- When a delivery robot brakes, a loose plastic bin of up to 40 kg must not slide forward on its shelf. This piece holds it; each of three shelves has one, so 450 a year.
- Braking reaches 0.21 g.
- The shelf is 3 mm sheet with two 5.5 mm holes near its front edge, 80 mm apart across the robot, open from below.
- The bin's front is 9.5 mm behind the line of those holes. Its lowest rib, the part that stands out furthest, is 8 to 10.5 mm above the shelf.
- The bin needs a little play, so that it drops in easily, but no more than 5 mm.
- Two screw heads of 10 mm diameter stand over the shelf, 80 mm each side of its middle.
- The deck lifts the shelves, while the robot's head stands still in front of them. At full lift the top bin comes up behind the head, whose back reaches to 31.7 mm ahead of the line of the holes. The two must stay at least 25 mm apart, so that no finger is crushed (ISO 13854).

The push is small: 40 kg at 0.21 g gives 82 N. What matters is meeting the bin at its rib and not at the softer wall behind it.

A plain 15 mm square bar does this. It is taller than the rib's upper edge at 10.5 mm, and with its holes on the middle line its face stands 7.5 mm back, which leaves the bin 2 mm of play. With the top bin hard against it, 31.7 + 7.5 = 39 mm stay open to the head.

It is 120 mm long, so it bears on a good part of the bin's front and still ends 15 mm short of the screw heads on either side.

The bar is sawn from 6061-T6 and tumbled to take off the sharp edges. Two M5 threads run right through it, 80 mm apart. Screws from below hold it, so there is nothing on top to catch a bin or a hand, and the bar fits either way up.

The part in FreeCAD (millimetres):

```python
"""Bin stop. Keeps a bin from sliding forward, and the top one 39 from the head at full lift. The origin is the middle of the bar, 7.5 above the shelf; y runs across the robot"""

import FreeCAD as App
import Part
from FreeCAD import Vector

BIN_STOP = 15
BIN_STOP_L = 120
BIN_STOP_SCREW_Y = 40

bar = Part.makeBox(BIN_STOP, BIN_STOP_L, BIN_STOP, Vector(-BIN_STOP / 2, -BIN_STOP_L / 2, -BIN_STOP / 2))
holes = [Part.makeCylinder(5 / 2, 2 * BIN_STOP, Vector(0, s * BIN_STOP_SCREW_Y, -BIN_STOP)) for s in (-1, 1)]

result = bar.cut(holes)
Part.show(result)
```
